This piece ties the two frame plates of a hand shear together behind the blades, and lets a long sheet pass while it is being cut.

Lengths run from the frame's front, heights from the bench, depths from the lower plate's face.

- Lower plate at depth 0: top edge at 103.5, from 318 to 460 mm.
- Upper plate at depth 20: from 88 mm high upward. Its throat ends at 336 mm, between heights 103.5 and 128, with 12 mm corners.
- Cut line: depth 8.8, height 105. The half of the sheet on the lower plate's side goes straight on at that height. The other half must be led down and pass underneath.

Cutting pushes the plates apart with 19 kN, 25 mm from the front, in sheet, or with 42 kN, 213 mm from the front, in bar. Both plates are weldable structural steel. Sheet to 4 mm; oil and swarf. We build 2,000 a year.

Two halves of one sheet have to leave at different heights, so the neck is a wedge. Its shelf lies at 103.5, 1.5 mm under the cut line. A 22 degree ramp starts at 318 mm, below a 1.5 mm land, and leads the other half down to the underside at 80.

It is laser cut from 20 mm S355, which fills the space between the plates and welds to both. The load turns the plates against each other, most of all in bar: 42 kN x 189 mm on a block of about 23.5 x 115 mm gives some 165 MPa of shear. That is high, so the block keeps its full width below the shelf.

Above the shelf a passage is milled, 13.5 mm wide, which leaves 4.7 mm beside the cut line above the root radius, but only 1.4 mm at height 105, along the sheet's lower edge. The remaining 6.5 mm wing reaches up to 131 and lengthens the joint to the upper plate. It thins by 8 degrees toward the throat, so that a skewed sheet does not catch. The passage has an 8 mm root radius.

CAD program (OpenSCAD, mm):

```openscad
// Neck. The face on the lower plate is z = 0; x runs from the frame's front, y from the bench up.

$fn = 96;

BODY_L = 460;
NECK_T = 20;
THROAT_END = 336;
THROAT_TOP = 128;
THROAT_R = 12;
CHEEK_FRONT = [[61, 237, 15], [87.5, 151, 15]];  // front corners of the upper plate, each with its radius; the throat's top edge rises to the last
SHELF_Z = 103.5;
SHELF_R = 8;
WEDGE_X = 318;
WEDGE_LAND = 1.5;
RAMP_ANGLE = 22;  // the ramp starts below the land
NECK_BOTTOM = 80;
NECK_TOP = 131;
WING_T = 6.5;  // what is left of the neck above the shelf
WING_X = 345;  // from here the wing thins toward the throat
WING_TAPER = 8;
WELD_STEP = 5;  // the upper plate's wedge starts so far behind the neck's, and so does the wing

reach = BODY_L - WING_X;
eps = 0.01;

// It shares the throat with the upper plate, whose ramp stands WELD_STEP further back.
module neck_outline() {
    ramp_top = SHELF_Z - WEDGE_LAND;
    ramp_end = WEDGE_X + (ramp_top - NECK_BOTTOM) / tan(RAMP_ANGLE);
    front = CHEEK_FRONT[len(CHEEK_FRONT) - 1];
    lip_x = WEDGE_X + WELD_STEP;
    lip_y = THROAT_TOP + (THROAT_END - lip_x) * (front[1] - THROAT_TOP) / (THROAT_END - front[0]);

    // only the two corners of the throat are concave
    offset(r = -THROAT_R) offset(delta = THROAT_R)
        polygon([
            [WEDGE_X, SHELF_Z], [WEDGE_X, ramp_top], [ramp_end, NECK_BOTTOM], [BODY_L, NECK_BOTTOM],
            [BODY_L, NECK_TOP], [lip_x, NECK_TOP], [lip_x, lip_y], [THROAT_END, THROAT_TOP], [THROAT_END, SHELF_Z],
        ]);
}

// runs along x from x = 0, its section in y and z
module passage(length) {
    rotate([90, 0, 90])
        linear_extrude(length)
            translate([SHELF_Z, NECK_T - WING_T - reach])
                offset(r = SHELF_R) offset(delta = -SHELF_R)
                    square(reach);
}

// the passage sheared upward on its way to the throat
module taper() {
    multmatrix([
        [1, 0, 0, 0],
        [0, 1, 0, 0],
        [-tan(WING_TAPER), 0, 1, 0],
        [0, 0, 0, 1],
    ])
        translate([-reach, 0, 0])
            passage(reach);
}

difference() {
    linear_extrude(NECK_T)
        neck_outline();
    translate([WING_X - eps, 0, 0])
        passage(reach + 2 * eps);
    translate([WING_X, 0, 0])
        taper();
}
```
